- Core of a robot's wrist: bends on axis y and holds the motor and gear that turn the tool about x.
- Datum: where both axes cross; forward is −x.
- It turns in a slot 96 mm wide.
- Tool motor: 60 mm square, face x −44, Ø50 spigot, M4 on Ø70; body ends at x 26.
- Tool gear: seats at x −56, Ø79 flange, Ø50 pilot, six M4 on Ø71. Grease between motor and gear needs an inlet and an outlet.
- Nose: face x −64, M5 on 76 × 76.
- Rear cover: face x 26, M4 at y ±39, z ±23.
- Bend gear: face y −46, Ø46 pilot, M3 on Ø82 every 30°, 4 mm dowels; 16 × 5 bearing within.
- Hollow stub shaft: face y 46, Ø22 pilot, four M4 on Ø30; motor leads enter through it.
- Zero pin for the bend axis: Ø5, passes the slot's side and enters face y 46 at x −40, z 0.
- Bend torque 107 N m peak. Coolant. 600 a year.

The body is a block with a motor pocket, and it hangs at the arm's end, so I cast it in aluminium with the pocket cored. The seats at front and rear and on both flanks are then machined.

It is 92 mm wide, which leaves 2 mm on each side in the slot. The pocket is 64 mm square for the 60 mm motor, so the side walls are 14 mm thick. That is enough for M3 threads 10 mm deep and for the small bearing, without breaking into the pocket.

Between motor and gear stands a 12 mm wall. The motor's screws go in from the front and sink 6.5 mm into it, so the gear covers them.

The bend gear's circle runs past the body's rear face, so only nine of its twelve screws find metal. Two dowels back them up: 107 / 0.082 = 1,300 N each.

A channel 19 mm wide leads from the stub shaft's bore to the rear for the leads.

The model, in build123d:

```python
"""Wrist body. J5 is the bend axis, J6 the tool's."""

import math
from collections import namedtuple
from functools import cache
from build123d import *

X, Y, Z = Vector(1, 0, 0), Vector(0, 1, 0), Vector(0, 0, 1)
CUT, COMMON = Mode.SUBTRACT, Mode.INTERSECT
STOCK = 3
LEAD_IN = 0.5
PRESS = 0.02
PITCH = {3: 0.5, 4: 0.7, 5: 0.8, 6: 1, 8: 1.25, 10: 1.5, 12: 1.75, 14: 2, 25: 1.5}  # M25: a gland's thread
CLEARANCE = {3: 3.4, 4: 4.5, 5: 5.5, 6: 6.6, 8: 9, 10: 11, 12: 13.5, 14: 15.5, 16: 18}
SMALL_PLUG = 5
SMALL_PLUG_HEAD = (8, 2.5)
DOWEL_L = {4: 10, 5: 12, 8: 20}  # ISO 2338. The body is centred on the bend gear by a pilot, and clocked by two dowels that are pressed half their length into it
Holes = namedtuple("Holes", "spots way d depth thread through sink fine", defaults=(0, False, None, 0))
Seat = namedtuple("Seat", "at way steps")


def facing(way, at=(0, 0, 0)):
    """The plane through at that looks along way."""
    return Plane(at, x_dir=Y if abs(way.X) > 0.5 and abs(way.Y) < 0.5 else X, z_dir=way)


def polar(r, degrees):
    return r * math.cos(math.radians(degrees)), r * math.sin(math.radians(degrees))


def spaced(count, first=0):
    return [first + 360 * k / count for k in range(count)]


def ring(at, way, circle, angles):
    return [facing(way, at).from_local_coords(polar(circle / 2, a)) for a in angles]


def corners(at, way, across, along):
    return [facing(way, at).from_local_coords((u * across / 2, v * along / 2)) for u, v in ((1, 1), (-1, 1), (-1, -1), (1, -1))]


def tapped(spots, way, m, depth, through=False):
    return Holes([Vector(p) for p in spots], way, m, depth, m, through)


def clear(spots, way, m, depth, sink=None):
    return Holes([Vector(p) for p in spots], way, CLEARANCE[m], depth, 0, True, sink)


def pressed(spots, way, d, through=0):
    return slip(spots, way, d, through)._replace(d=d - PRESS)


def slip(spots, way, d, through=0):
    return Holes([Vector(p) for p in spots], way, d, through or DOWEL_L[d] / 2 + 2, 0, through > 0)


def pitch_of(holes):
    return holes.fine or PITCH.get(holes.thread, 0)


def tap_drill(m, fine=0):
    return round(m - (fine or PITCH[m]) + 0.01, 1)


def drilled_depth(holes):
    return holes.depth + 3 * pitch_of(holes) if holes.thread and not holes.through else holes.depth


SMALL_SPIGOT = 50
SMALL_CIRCLE = 70
J5_RING_CIRCLE = 82
J5_PILOT = 46
J6_FLANGE = 79
J6_CIRCLE = 71
FORK_HALF = 70
SLOT_HALF = 48
J5_ZERO_R = 40
FORK_ZERO = slip([(-J5_ZERO_R, FORK_HALF, 0)], Y, tap_drill(6), FORK_HALF - SLOT_HALF)
WRIST_HALF, WRIST_FRONT, WRIST_BACK, HUMP_R, HUMP_HALF, WRIST_RIB_R = 46, 64, 26, 59, 18, 48.5
J6_MOTOR_OUT, J6_GEAR_OUT, WRIST_ROOM, LEAD_WAY = 44, 56, 64, (41, 19)
WRIST_CAP_HOLES = (78, 46)
NOSE_HOLES = 76
STUB_BORE = 18
STUB_PILOT = 22
STUB_CIRCLE = 30
STUB_ANGLES = (60, 120, 240, 300)  # clear of the leads' way
WRIST_GEAR_SEAT = Seat(-X * WRIST_FRONT, -X, [(J6_FLANGE + 2, WRIST_FRONT - J6_GEAR_OUT), (SMALL_SPIGOT, WRIST_FRONT - J6_MOTOR_OUT)])
WRIST_GEAR_TAPS = tapped(ring(-X * J6_GEAR_OUT, -X, J6_CIRCLE, spaced(6)), -X, 4, 7.5)
WRIST_MOTOR_HOLES = clear(ring(-X * J6_GEAR_OUT, -X, SMALL_CIRCLE, spaced(4, 45)), -X, 4, J6_GEAR_OUT - J6_MOTOR_OUT, (8, 6.5))
WRIST_NOSE_TAPS = tapped(corners(-X * WRIST_FRONT, -X, NOSE_HOLES, NOSE_HOLES), -X, 5, 12)
WRIST_J5_SEAT = Seat(-Y * WRIST_HALF, -Y, [(J5_PILOT, 2), (16 - PRESS / 2, 7), (12, 9)])
WRIST_J5_TAPS = tapped(ring(-Y * WRIST_HALF, -Y, J5_RING_CIRCLE, spaced(12)[2:11]), -Y, 3, 10)  # nine of the gear's twelve holes: three lie behind the body
J5_RING_DOWELS = (135, 225)
WRIST_J5_DOWELS = pressed(ring(-Y * WRIST_HALF, -Y, J5_RING_CIRCLE, J5_RING_DOWELS), -Y, 4)
WRIST_ZERO = Holes([Vector(-J5_ZERO_R, WRIST_HALF, 0)], Y, FORK_ZERO.d, 8)
WRIST_STUB_SEAT = Seat(Y * WRIST_HALF, Y, [(STUB_PILOT, 3), (STUB_BORE, WRIST_HALF - WRIST_ROOM / 2)])
WRIST_STUB_TAPS = tapped(ring(Y * WRIST_HALF, Y, STUB_CIRCLE, STUB_ANGLES), Y, 4, WRIST_HALF - WRIST_ROOM / 2, True)
WRIST_CAP_TAPS = tapped(corners(X * WRIST_BACK, X, *WRIST_CAP_HOLES), X, 4, 8)
WRIST_PORTS = [tapped([way * WRIST_RIB_R - X * (J6_MOTOR_OUT + J6_GEAR_OUT) / 2], way, SMALL_PLUG, 10)._replace(sink=(SMALL_PLUG_HEAD[0] + 1, SMALL_PLUG_HEAD[1] + 0.5))
               for way in (-Z, Z)]  # grease inlet and outlet
WRIST_GREASE_WAYS = [Holes(port.spots, port.way, tap_drill(SMALL_PLUG), WRIST_RIB_R - SMALL_SPIGOT / 2 + 1.5, 0, True) for port in WRIST_PORTS]


def outline(on, points):
    """A polygon on a plane; a third number rounds that corner."""
    with BuildSketch(on) as sketch:
        Polygon(*[p[:2] for p in points], align=None)
        for p in points:
            if len(p) > 2:
                fillet(sketch.vertices().sort_by_distance((p[0], p[1], 0))[0], p[2])
    return sketch.sketch


def oblong(on, wide, high, radius=0, bevel=0):
    with BuildSketch(on) as sketch:
        RectangleRounded(wide, high, radius) if radius else Rectangle(wide, high)
        if bevel:
            chamfer(sketch.vertices(), bevel)
    return sketch.sketch


def spin(profile, on=Plane.XY, mode=Mode.ADD):
    """Revolves a profile of (radius, height) about the plane's normal."""
    return revolve(outline(Plane(on.origin, x_dir=on.x_dir, z_dir=-on.y_dir), profile), Axis(on.origin, on.z_dir), mode=mode)


def post(at, way, d, length, mode=Mode.ADD, taper=0):
    spin([(0, 0), (d / 2, 0), (d / 2 - length * math.tan(math.radians(taper)), length), (0, length)], facing(way, at), mode)


def block(xs, ys, zs, mode=Mode.ADD, radius=0):
    extrude(oblong(facing(Z, (sum(xs) / 2, sum(ys) / 2, zs[0])), xs[1] - xs[0], ys[1] - ys[0], radius), zs[1] - zs[0], mode=mode)


def drill(*groups):
    for holes in groups:
        r, deep = holes.d / 2, drilled_depth(holes)
        core = tap_drill(holes.thread, holes.fine) / 2 if holes.thread else r
        mouth = [(holes.sink[0] / 2, 0), (holes.sink[0] / 2, -holes.sink[1]), (r, -holes.sink[1])] if holes.sink else [(r, 0)]
        below = [(core, -holes.depth), (core, -deep)] if deep > holes.depth else []
        point = 0 if holes.through else core * math.tan(math.radians(31))
        tool = spin([(0, 0), *mouth, (r, -holes.depth), *below, (0, -deep - point)], mode=Mode.PRIVATE)
        with Locations(*[facing(holes.way, p) for p in holes.spots]):
            add(tool, mode=CUT)


def bore(*seats):
    """Stepped bores, each step with its lead-in."""
    for seat in seats:
        profile, top = [(0, STOCK)], 0
        for d, deep in seat.steps:
            profile += [(d / 2 + LEAD_IN, STOCK)] * (top == 0) + [(d / 2 + LEAD_IN, -top), (d / 2, -top - LEAD_IN), (d / 2, -deep)]
            top = deep
        spin([*profile, (0, -top)], facing(seat.way, seat.at), CUT)


def wrist_outline(y, inset):
    half = WRIST_HALF - inset
    with BuildSketch(facing(-Y, Y * y)) as sketch:
        Circle(half)
        Rectangle(WRIST_FRONT + 2, 2 * half, align=(Align.MAX, Align.CENTER))
    return sketch.sketch


@cache
def wrist_body():
    side = WRIST_HALF + 2
    with BuildPart() as part:
        loft([wrist_outline(-side, 0.4), wrist_outline(0, -0.5), wrist_outline(side, 0.4)], ruled=True)
        spin([(0, -HUMP_HALF - 1), (WRIST_HALF - 4, -HUMP_HALF - 1), (HUMP_R - 0.5, -HUMP_HALF, 2), (HUMP_R, 0), (HUMP_R - 0.5, HUMP_HALF, 2), (WRIST_HALF - 4, HUMP_HALF + 1), (0, HUMP_HALF + 1)], facing(Y))
        with BuildSketch(facing(X, -X * (WRIST_FRONT + 2))):  # the low rib over the J6 gear
            Circle(WRIST_RIB_R)
            Rectangle(2 * HUMP_HALF, 2 * WRIST_RIB_R + 2, mode=COMMON)
        extrude(amount=WRIST_FRONT - 18)
        split(bisect_by=facing(-X, X * (WRIST_BACK + 2)))
    return part.part


@cache
def wrist_room():
    """The pocket for the J6 motor, and the way of its leads"""
    with BuildPart() as part:
        extrude(oblong(facing(X, -X * (J6_MOTOR_OUT - 1.5)), WRIST_ROOM, WRIST_ROOM, 7), J6_MOTOR_OUT + WRIST_BACK + 0.5)
        post(-X * (WRIST_FRONT + 2), X, SMALL_SPIGOT - 6, 30)
        block((-2, WRIST_BACK + 2), (0, LEAD_WAY[0]), (-LEAD_WAY[1] / 2, LEAD_WAY[1] / 2))
    return part.part


def motor_floor():
    return oblong(facing(X, -X * J6_MOTOR_OUT), WRIST_ROOM - 1, WRIST_ROOM - 1, 10.5)


with BuildPart() as part:
    add(wrist_body())
    add(wrist_room(), mode=CUT)
    block((-WRIST_FRONT, WRIST_BACK), (-WRIST_HALF, WRIST_HALF), (-HUMP_R - 1, HUMP_R + 1), COMMON)
    extrude(motor_floor(), 3, mode=CUT)
    bore(WRIST_GEAR_SEAT, WRIST_J5_SEAT, WRIST_STUB_SEAT)
    drill(WRIST_GEAR_TAPS, WRIST_MOTOR_HOLES, WRIST_NOSE_TAPS, WRIST_J5_TAPS, WRIST_STUB_TAPS, WRIST_CAP_TAPS, *WRIST_PORTS, *WRIST_GREASE_WAYS, WRIST_J5_DOWELS, WRIST_ZERO)

result = part.part
```
